- Passes up to about 60 W from a thermoelectric module to fan air.
- Datum: centre of the upper face, where the 40 x 40 mm module sits; y negative is the front.
- M4 clamp screws at (±28, 0) pull 750 N each from below, through insulating bushes 6 mm wide with 9 mm flanges.
- Standoffs 7.1 mm wide, threaded M4, at (±24, ±39.5); their tops are 5 mm below the face.
- A 70 x 70 mm fan lies 23 mm below the face and draws air down. Room air comes from both sides, along x.
- The module's leads, 1.8 mm thick, run forward at x ±17, under a foam seal.
- A cut-out, 15 x 7 x 3.5 mm, must sense this part's heat, with its leads to the front.
- Room: 100 x 100 mm. Volume: 4,000 a year.

The section is constant along x, so a 6063 extrusion gives all the fins at once; sawing, milling and drilling do the rest. I cut it 84 mm long and 88 mm wide, with a 5 mm plate.

Sixteen fins, 1.2 mm thick and 17 mm high, end 1 mm above the fan. They run along x, towards the incoming air, and give 16 x 2 x 17 x 84 = 45,700 mm² of surface. They also stiffen the plate along the line between the two clamp screws. The gaps are 2.9 mm, which an extrusion die can bear at this height.

The middle gap is 10.2 mm, wide enough for the bushes' flanges. The outer fins stop short of the standoffs.

Two grooves, 2 x 2 mm, sink the module's leads below the seal. The cut-out lies in a pocket 3.5 mm deep that ends 5 mm from the module.

The part in FreeCAD (millimetres):

```python
"""Heat sink."""

import FreeCAD as App
import Part
from FreeCAD import Vector

M4_CLEAR = 4.5
MODULE_W = 40
CLAMPS = [(-28, 0), (28, 0)]
BUSH_HOLE = 6.2
SINK_CUTOUT_X = 8
CUTOUT_T = 3.5
POCKET_W = 7.4
POCKET_L = 19
MODULE_LEAD_X = 17
GROOVE = 2
SINK_L, SINK_W, SINK_T = 84, 88, 5
FINS, FIN_T, FIN_H, FIN_PITCH, FIN_FIRST = 8, 1.2, 17, 4.1, 5.7  # on each side of the screws' channel
PILLARS = [(x, y) for x in (-24, 24) for y in (-39.5, 39.5)]


def sink_profile():
    """The extruded section; the channel in the middle takes the clamp screws' heads."""
    x = -SINK_L / 2
    points = [Vector(x, -SINK_W / 2, 0), Vector(x, -SINK_W / 2, -SINK_T)]
    for y in sorted(way * (FIN_FIRST + k * FIN_PITCH) for way in (-1, 1) for k in range(FINS)):
        points += [
            Vector(x, y - FIN_T / 2, -SINK_T),
            Vector(x, y - FIN_T / 2, -SINK_T - FIN_H),
            Vector(x, y + FIN_T / 2, -SINK_T - FIN_H),
            Vector(x, y + FIN_T / 2, -SINK_T),
        ]
    points += [Vector(x, SINK_W / 2, -SINK_T), Vector(x, SINK_W / 2, 0)]
    return Part.Face(Part.makePolygon(points + points[:1]))


def edge_slot(x, length, width, depth):
    """A round-ended slot in the top face, running in from the -y edge."""
    r = width / 2
    start = -SINK_W / 2 - width  # clear of the edge
    end = -SINK_W / 2 + length - r
    a, b = Vector(x - r, start, 0), Vector(x - r, end, 0)
    c, d = Vector(x + r, end, 0), Vector(x + r, start, 0)
    wire = Part.Wire([
        Part.LineSegment(a, b).toShape(),
        Part.Arc(b, Vector(x, end + r, 0), c).toShape(),
        Part.LineSegment(c, d).toShape(),
        Part.LineSegment(d, a).toShape(),
    ])
    return Part.Face(wire).extrude(Vector(0, 0, -depth))


sink = sink_profile().extrude(Vector(SINK_L, 0, 0))

cutters = []
for places, diameter in ((CLAMPS, BUSH_HOLE), (PILLARS, M4_CLEAR)):
    for x, y in places:
        cutters.append(Part.makeCylinder(diameter / 2, SINK_T + 2, Vector(x, y, -SINK_T - 1)))
cutters.append(edge_slot(SINK_CUTOUT_X, POCKET_L, POCKET_W, CUTOUT_T))
for x in (-MODULE_LEAD_X, MODULE_LEAD_X):
    cutters.append(edge_slot(x, (SINK_W - MODULE_W) / 2, GROOVE, GROOVE))

for cutter in cutters:
    sink = sink.cut(cutter)

result = sink.removeSplitter()
Part.show(result)
```
